A strapping frame stands on four posts and must be levelled on an uneven workshop floor. This part ends a post at the bottom.

- Post: 100 mm square tube, standing upright in the middle of the foot.
- Below it, a sole plate 230 mm square is anchored to the floor. Four M20 studs rise from it, on a 170 mm square about the post's axis.
- A nut on each stud carries the foot from below, with its top about 80 mm above the floor. A second nut locks it from above. The nuts are 30 mm across flats.
- Load: 5 kN a post at rest, and up to 10 kN as the hanging machinery moves.
- 80 a year.

The load comes down a 100 mm post and leaves through four studs outside it, so the foot is a plate in bending. From the stud line to the post's face is 85 - 50 = 35 mm. Two studs carry 5 kN at the worst, which makes 175 N m across the 230 mm width. In 20 mm plate that is only 11 MPa, so the frame's height doesn't creep with the load.

I match the sole plate's 230 mm square, which leaves 30 mm from each hole's centre to the edge. The holes are 22 mm, so that the foot drops over four studs that are never quite true. Between post and nut more than 30 mm stays free for the weld. S235, laser cut with its holes, and with 10 mm corners.

The model, in CadQuery:

```python
"""Frame foot."""

import cadquery as cq

FOOT_L = 230
FOOT_W = 230
FOOT_T = 20
CLEAR = {5: 5.5, 6: 6.6, 8: 9, 10: 11, 12: 14, 16: 18, 20: 22}
JACK_STUDS = (170, 170)

d = CLEAR[20]
pitch = JACK_STUDS
corner = 10

result = (
    cq.Workplane("XY")
    .box(FOOT_L, FOOT_W, FOOT_T, centered=(True, True, False))
    .edges("|Z")
    .fillet(corner)
    .faces(">Z")
    .workplane(origin=(0, 0, FOOT_T))
    .rarray(*pitch, 2, 2)
    .hole(d)
)
```
